A drone lifts small steel things on a cord. This piece hangs the cord below its belly.

- Datum: midway between the rotors, level with the tips of the feet under the belly, x forward, z up; mm.
- Bolts up against the belly at z = 2, on four M1.6 x 8 screws at (-25, ±11.9) and (29, ±11.9). They need at least 3 mm of thread above z = 3.
- Cooling fins hang between the screws down to z = 0.2, about 16 mm wide in all. Air must reach them.
- The 3 mm cord leaves downward at x = 1, through a rubber sleeve with a 5 mm neck. Its knot sits on a 10 mm washer and is tied in place, so a hand must reach it.
- Load: 1.8 N steady, magnet included, 60 N when the cord jerks taut.
- Lowest point allowed: z = -36.
- Volume: 300,000 a year. Outdoors, with knocks on landing.

Jerks and landings call for a tough plastic: PA6, moulded.

The body is a flat-sided shell 28 mm wide, pocketed from both sides down to a 1.6 mm middle web, with three ribs. It needs no thick section, and the mould opens sideways. Slides form the eye, the screw holes and the space between the legs.

Four legs hold the body's top at z = -6, about 6 mm below the fins, and leave a 19 mm wide gap for air. The cord hangs within 1 mm of midway between the screws, so a straight pull puts about 15 N on each. At the root of a front leg, 15 N on a 9 mm lever over 4.4 x 4 mm gives about 12 MPa. The lands are 3.5 mm thick, which leaves over 3 mm of screw above the belly's floor.

The 6.5 mm eye lets the sleeve's neck tilt, yet is far smaller than the washer. A window through the web gives room for washer and knot, reached through the open pockets. A slanting jerk and bending of the floor round the eye remain to be tested.

CAD program (build123d, mm):

```python
"""Belly fitting."""

import math
from build123d import *

DRAFT = 0.6
CUT = Mode.SUBTRACT
SIDE = Plane.XZ
BOTH = (1, -1)
BELLY_Z = 2
CLEAR_D = 1.9
BOSS_D = 3.8
FITTING_SCREWS = [(x, y * 11.9) for x in (-25, 29) for y in BOTH]
FITTING = [(-18.7, -6), (-21, -11), (-19, -24), (-5, -27.5), (6, -27.5), (10, -32), (24, -23), (25, -13), (19.9, -6)]  # x, z
FITTING_HALF, FITTING_WALL = 14, 1.6
FITTING_EAR_Z, FITTING_LEG_Y = -1.5, 9.5  # four legs hold it 6 mm clear of the fins
FITTING_RIBS = [(end, (-6, -14)) for end in ((-13, -7), (3, -7), (-6, -26))]
CORD_X = 1
CORD_Z = -27.5
CORD_EYE = 6.5


def rounded_outline(corners):
    """A face through corners (x, y, radius)."""
    with BuildSketch() as outline:
        Polygon(*[c[:2] for c in corners], align=None)
        for x, y, r in corners:
            if r > 0:
                fillet(outline.vertices().sort_by_distance((x, y, 0))[0], r)
    face = outline.sketch.face()
    return face if face.normal_at().Z > 0 else -face


def oblong(x0, x1, y0, y1, r=0, r1=None):
    """A rectangle with corners r at x0 and r1 at x1."""
    r1 = r if r1 is None else r1
    return rounded_outline([(x0, y0, r), (x1, y0, r1), (x1, y1, r1), (x0, y1, r)])


def pad(x0, x1, y0, y1, z0, z1, r=0, draft=DRAFT, mode=Mode.ADD, plane=Plane.XY):
    """A block or pocket that has its sizes at z0 and narrows toward z1."""
    (x0, x1), (y0, y1) = sorted((x0, x1)), sorted((y0, y1))
    if draft < 0:
        e = abs(z1 - z0) * math.tan(math.radians(-draft))
        return pad(x0 - e, x1 + e, y0 - e, y1 + e, z1, z0, r and r + e, -draft, mode, plane)
    face = plane.offset(z0) * oblong(x0, x1, y0, y1, r)
    return extrude(face if z1 > z0 else -face, abs(z1 - z0), taper=draft, mode=mode)


def boss(places, d, z0, z1, draft=DRAFT, mode=Mode.ADD, plane=Plane.XY):
    """Round bosses, d across at z0, that narrow toward z1."""
    high, way = abs(z1 - z0), plane.z_dir * math.copysign(1, z1 - z0)
    with BuildPart() as rounds:
        with Locations(*[Plane(plane.from_local_coords((x, y, z0)), z_dir=way) for x, y in places]):
            standing = (Align.CENTER, Align.CENTER, Align.MIN)
            if draft:
                Cone(d / 2, d / 2 - high * math.tan(math.radians(draft)), high, align=standing)
            else:
                Cylinder(d / 2, high, align=standing)
    return rounds.part if mode == Mode.PRIVATE else add(rounds.part, mode=mode)


def bore(places, d, z0, z1, draft=0, plane=Plane.XY):
    """Holes, d across at z0, that widen toward z1."""
    boss(places, d, z0, z1, -draft, CUT, plane)


def between_legs(mode=CUT):
    return pad(-36, 40, -FITTING_LEG_Y, FITTING_LEG_Y, FITTING[0][1] - 3.5, BELLY_Z + 20, draft=-1, mode=mode)


def fitting_legs():
    with BuildPart() as legs:
        for (x, _), (root, top) in zip(FITTING_SCREWS[::2], (FITTING[0], FITTING[-1])):
            s = math.copysign(1, x)
            leg = [(x + 2.5 * s, BELLY_Z, 0), (x + 2.5 * s, FITTING_EAR_Z, 0), (x - 2.2 * s, FITTING_EAR_Z, 0.5), (root + 0.6 * s, top - 2.6, 0),
                   (root - 0.4 * s, top - 1, 0), (root - 3.6 * s, top - 1, 0), (x - 3.2 * s, BELLY_Z, 0)]
            extrude(SIDE * rounded_outline(leg), FITTING_HALF, taper=DRAFT, both=True)
            pad(x - BOSS_D / 2, x + BOSS_D / 2, 0.2 - FITTING_HALF, FITTING_HALF - 0.2, FITTING_EAR_Z, BELLY_Z, draft=0)  # level lands for the frame and the screws' heads
        between_legs()
    return legs.part


outline = rounded_outline([(x, z, 2.5 if z else 0) for x, z in FITTING])
with BuildSketch() as pockets:
    add(outline)
    offset(amount=-FITTING_WALL + 0.2)
    for a, b in FITTING_RIBS:
        SlotCenterPoint(((a[0] + b[0]) / 2, (a[1] + b[1]) / 2), b, FITTING_WALL, mode=CUT)
with BuildPart() as fitting:
    extrude(SIDE * outline, FITTING_HALF, taper=DRAFT)
    for face in pockets.sketch.faces():
        extrude(-(SIDE.offset(FITTING_HALF) * face), FITTING_HALF - FITTING_WALL / 2, taper=DRAFT, mode=CUT)
    mirror(about=SIDE)
    add(fitting_legs())
    pad(CORD_X - 6, CORD_X + 6, CORD_Z + FITTING_WALL + 0.1, CORD_Z + 12, -1, 1, 1, 0, CUT, SIDE)  # room for the knot
    bore(FITTING_SCREWS, CLEAR_D, FITTING_EAR_Z, BELLY_Z)
    bore([(CORD_X, 0)], CORD_EYE, CORD_Z - 1, CORD_Z + 3)

result = fitting.part
```
